A robot's first axis is stopped by a polyurethane arc that slides in a ring-shaped track, and this part caps each end of the arc, 2,000 a year. The track runs between radii of 312 and 388 mm, is 40 mm deep and has 8.5 mm corner radii at its ends; a rotating deck passes 45 mm above its floor. The arc is 60 mm wide and 38 mm high, centred at radius 350 mm and 20 mm above the floor, with two 10.4 mm studs, 9 mm long and 40 mm apart at mid-height. In an overrun a 42 mm steel peg at radius 350 mm, its tip 9 mm above the floor, pushes one cap with 91 kN, while the other is caught by two posts that cover only the outer 13 mm of the track at each side. Every millimetre along the track costs turning range, so stay under 25 mm.

The cap that lands on the posts is the harder case. It spans the 50 mm gap between them while the buffer pushes on its back over 60 mm. With the reactions at the middles of the posts, the bending moment is 45.6 kN × (31.5 − 15) mm = 752 N·m. A section 40 mm high and 20 mm thick then sees 282 MPa. C45 yields at about 305 MPa even when only normalised, and a shoe may be renewed after a crash, so I stop at 20 mm.

I mill it from bar. The sides follow the track's curve with 0.2 mm of play each, and the front corners have the track's 8.5 mm radius, so the shoe seats fully at the track's end. Two 10 mm sockets in the back hold the studs by their slight oversize. They are 10 mm deep plus the drill's point, which leaves 7 mm of steel in front. The shape is symmetrical about mid-height, so one part fits both ends when turned over. Blackening is enough for a sliding part.

The part in CadQuery (millimetres):

```python
"""Trailing stop. One of the two steel shoes on the ends of the polyurethane arc.

The origin lies on the underside, in the front face at radius 350 of the track; x points outward, and the back is at y = -20.
"""

import math
import cadquery as cq

PEG_R = 350
TRACK, TRACK_CORNER, TRACK_PLAY, SHOE_T, SHOE_HEIGHT = (312, 388), 8.5, 0.2, 20, 40
CENTRE = (-PEG_R, 0)
SOCKET_D, SOCKET_DEPTH, SOCKET_X = 10, 10, 20


def polar(radius, angle, about=CENTRE):
    return about[0] + radius * math.cos(math.radians(angle)), about[1] + radius * math.sin(math.radians(angle))


inner, outer = TRACK[0] + TRACK_PLAY, TRACK[1] - TRACK_PLAY
inner_end = -math.degrees(math.asin(SHOE_T / inner))
outer_end = -math.degrees(math.asin(SHOE_T / outer))

shoe = (
    cq.Workplane("XY")
    .moveTo(*polar(inner, 0))
    .lineTo(*polar(outer, 0))
    .threePointArc(polar(outer, outer_end / 2), polar(outer, outer_end))
    .lineTo(*polar(inner, inner_end))
    .threePointArc(polar(inner, inner_end / 2), polar(inner, 0))
    .close()
    .extrude(SHOE_HEIGHT)
    .edges("|Z")
    .edges(">Y")
    .fillet(TRACK_CORNER)
)

r = SOCKET_D / 2
bottom = -SHOE_T + SOCKET_DEPTH
socket = (
    cq.Workplane("XY")
    .polyline([(0, -SHOE_T), (r, -SHOE_T), (r, bottom), (0, bottom + r * math.tan(math.radians(31)))])
    .close()
    .revolve(360, (0, 0, 0), (0, 1, 0))
)

for x in (SOCKET_X, -SOCKET_X):
    shoe = shoe.cut(socket.translate((x, 0, SHOE_HEIGHT / 2)))

result = shoe
```
